The 3 mm side plates of our snow blower's hull need help where the tilting head and the track drive meet them. This part lies flat against the inside of the plate, one on each side, so 600 a year.

With x rearward and z up from the ground: the head hangs on an M16 bolt at x 940, z 375, which can see 4,000 N. The track gearbox is centred at x 946, z 246. It has a 60 mm round snout and four M8 threads on a 96 mm circle, the first at 69 degrees from rearward toward up. It delivers 160 N m at its peak, with a track pull of 1,430 N.

The hull's floor is at z 152. A cross beam ends at x 881 and a wall begins at x 1084. Keep below z 402, where the side plate is folded.

Two loads 129 mm apart want one stiff plate between them, so a single 5 mm piece of mild steel serves both. It is laser cut, with no bends, and welded in.

At the pivot it makes 8 mm of metal with the side plate. The bolt then bears on it with 4,000 / (16 x 8) = 31 MPa, where the side plate alone would see 83.

The 60.4 mm bore centres the gearbox's snout with 0.2 mm of play a side and takes the track's pull. The four 9 mm holes let the screws clamp without having to locate.

Below z 290 the plate reaches to within 1 mm of beam, wall and floor, so it can be welded to its neighbours. Above that it narrows to the pivot, which saves weight, and ends at z 400.

It is 201 mm long in a gap of 203 mm, and its foot ends 1 mm above the floor. A plate of the full 203 mm that touched the floor too would have no play to drop it in, or to line its holes up with those of the side plate. Bolts through the holes set its place, and the welds bridge the gaps.

The part in FreeCAD (millimetres):

```python
"""Doubler. It is welded to the floor, the cross beam and the wall, and its bore centres the gearbox."""

import math
import FreeCAD as App
import Part
from FreeCAD import Vector

CLEAR = {3: 3.4, 4: 4.5, 5: 5.5, 6: 6.6, 8: 9, 10: 11, 12: 13, 16: 16.5}
WALL_T = 2
WALL_X = 1084
DOUBLER_T = 5  # inside each side plate, under pivot and gearbox
WELD_GAP = 1  # at each end and under the foot: play to line up the holes, which the welds bridge
FLOOR_LOW = 150
FLOOR_TOP = FLOOR_LOW + WALL_T
AXLE = 16
SPROCKET = (946, 246)
MOTOR_OFFSET = (72, 32)
GEARBOX_SNOUT = 60
GEARBOX_PCD = 96
PIVOT = (940, 375)
DECK_TOP = 400
FLOOR_BEAM_X = 861
LIFT_BEAM = 40


def polar(radius, angle, centre=(0, 0)):
    return centre[0] + radius * math.cos(math.radians(angle)), centre[1] + radius * math.sin(math.radians(angle))


def heading(a, b):
    return math.degrees(math.atan2(b[1] - a[1], b[0] - a[0]))


def on_face(point):
    """A point (x, z) on the plate's face at low y."""
    return Vector(point[0], -DOUBLER_T / 2, point[1])


def outline(*corners):
    """A polygon as a face; a corner (x, z, r) is rounded with r."""
    runs = []
    for before, corner, after in zip(corners[-1:] + corners[:-1], corners, corners[1:] + corners[:1]):
        p, radius = on_face(corner), corner[2] if len(corner) > 2 else 0
        u, v = (on_face(before) - p).normalize(), (on_face(after) - p).normalize()
        half = math.acos(max(u.dot(v), -1)) / 2
        leg = radius / math.tan(half)
        runs.append([p + u * leg, p + (u + v).normalize() * (radius / math.sin(half) - radius), p + v * leg] if radius else [p])
    edges = []
    for run, following in zip(runs, runs[1:] + runs[:1]):
        if len(run) == 3:
            edges.append(Part.Arc(*run).toShape())
        if (following[0] - run[-1]).Length > 1e-6:
            edges.append(Part.LineSegment(run[-1], following[0]).toShape())
    return Part.Face(Part.Wire(edges))


def holes(points, diameter):
    """Cylinders that cut round holes through the plate."""
    return [Part.makeCylinder(diameter / 2, DOUBLER_T, on_face(point), Vector(0, 1, 0)) for point in points]


MOTOR_ANGLE = heading((0, 0), MOTOR_OFFSET)
GEARBOX_BOLTS = [polar(GEARBOX_PCD / 2, MOTOR_ANGLE + 45 + 90 * k, SPROCKET) for k in range(4)]

front, rear, foot = FLOOR_BEAM_X + LIFT_BEAM / 2 + WELD_GAP, WALL_X - WELD_GAP, FLOOR_TOP + WELD_GAP
profile = outline((front, foot), (rear, foot), (rear, 290), (PIVOT[0] + 45, DECK_TOP, 20), (PIVOT[0] - 35, DECK_TOP, 20), (front, 290, 20))
plate = profile.extrude(Vector(0, DOUBLER_T, 0))
plate = plate.cut(
    holes([PIVOT], CLEAR[AXLE])
    + holes([SPROCKET], GEARBOX_SNOUT + 0.4)
    + holes(GEARBOX_BOLTS, CLEAR[8])
)

result = plate
Part.show(result)
```
